A driverless tug needs a cross wall behind its nose to carry two sensors. Both must be adjustable on assembly: 3 mm up or down each, and the scanner also by half a degree of roll.

Sizes run from the centre line and the ground. The wall stands at the front edge of a 6 mm steel floor plate, top at 30, and closes the space between nose cheeks whose inner faces are at ±249.5. The hood starts at 171.

The scanner's bracket, on the front, takes M5 screws at ±83, heights 107 and 138. Scanner mass is 0.8 kg, centred 130 ahead of the wall. The line camera, 0.2 kg, takes M5 screws at ±20, height 136. One loom passes at (226, 100) in a grommet for a 28 mm hole, sold for 3 or 4 mm plate. Quantity: 80 a year.

Setting the sensors is the real task; the load is only about 1 N m from the overhanging scanner. A flat plate of 3 mm S235, laser-cut, carries that and suits the grommet.

All six sensor holes are upright slots, 5.5 wide. The camera's two have end centres 6 apart, so that an M5 screw can move 3 up or down from the middle. The scanner can also roll: each of its screws has 0.25 of play sideways and sits 15.5 above or below the middle of its pair, which allows 0.9 degrees. But half a degree of roll also shifts these screws, 83 from the centre line, by 0.7 up or down in their slots. With the 0.25 of play that a screw also has at the slot's end, slots like the camera's would leave the rolled scanner 2.5 of height setting, 0.5 short of the 3 it needs. Its four slots therefore have end centres 7.5 apart, which leave it more than 3.2. The slots cost nothing extra on the laser and save a separate adjusting plate.

The wall is 499 wide, so it meets both nose cheeks and can be welded to them. It ends at 165, 6 under the hood. Two tenons at ±150, 30 long and 5 deep, locate it in the floor plate for welding.

CAD program (FreeCAD, mm):

```python
"""Scanner wall."""

import FreeCAD as App
import Part
from FreeCAD import Vector

SIDES = (-1, 1)
CLEAR = {3: 3.4, 4: 4.5, 5: 5.5, 6: 6.6, 8: 9, 10: 11}
HALF = 252.5
BAND_T = 3
DECK_Z = 30
FRAME_HALF = HALF - BAND_T
WALL_T = 3
WALL_Z = 165
GROMMET_D = 28
WALL_GROMMET = (226, 100)
TENON_L = 30
TENON_DEPTH = 5
WALL_TENON_Y = 150
SCANNER_FOOT_SCREWS = [(y, z) for y in (-83, 83) for z in (107, 138)]
CAMERA_SCREWS = [(y, 136) for y in (-20, 20)]
SCANNER_TRIM, CAMERA_TRIM = 7.5, 6  # between the end centres of the setting slots; the scanner's also allow for its roll


def slot(y, z, trim, width):
    """An upright slot through the wall, centred on y and z."""
    r = width / 2
    low, high = z - trim / 2, z + trim / 2
    edges = [
        Part.LineSegment(Vector(0, y + r, low), Vector(0, y + r, high)).toShape(),
        Part.Arc(Vector(0, y + r, high), Vector(0, y, high + r), Vector(0, y - r, high)).toShape(),
        Part.LineSegment(Vector(0, y - r, high), Vector(0, y - r, low)).toShape(),
        Part.Arc(Vector(0, y - r, low), Vector(0, y, low - r), Vector(0, y + r, low)).toShape(),
    ]
    return Part.Face(Part.Wire(edges)).extrude(Vector(WALL_T, 0, 0))


wall = Part.makeBox(WALL_T, 2 * FRAME_HALF, WALL_Z - DECK_Z, Vector(0, -FRAME_HALF, DECK_Z))
tenons = [
    Part.makeBox(WALL_T, TENON_L, TENON_DEPTH,
                 Vector(0, side * WALL_TENON_Y - TENON_L / 2, DECK_Z - TENON_DEPTH))
    for side in SIDES
]
wall = wall.multiFuse(tenons).removeSplitter()

openings = [slot(y, z, SCANNER_TRIM, CLEAR[5]) for y, z in SCANNER_FOOT_SCREWS]
openings += [slot(y, z, CAMERA_TRIM, CLEAR[5]) for y, z in CAMERA_SCREWS]
openings.append(Part.makeCylinder(GROMMET_D / 2, WALL_T, Vector(0, *WALL_GROMMET), Vector(1, 0, 0)))
wall = wall.cut(openings)

result = wall
Part.show(result)
```
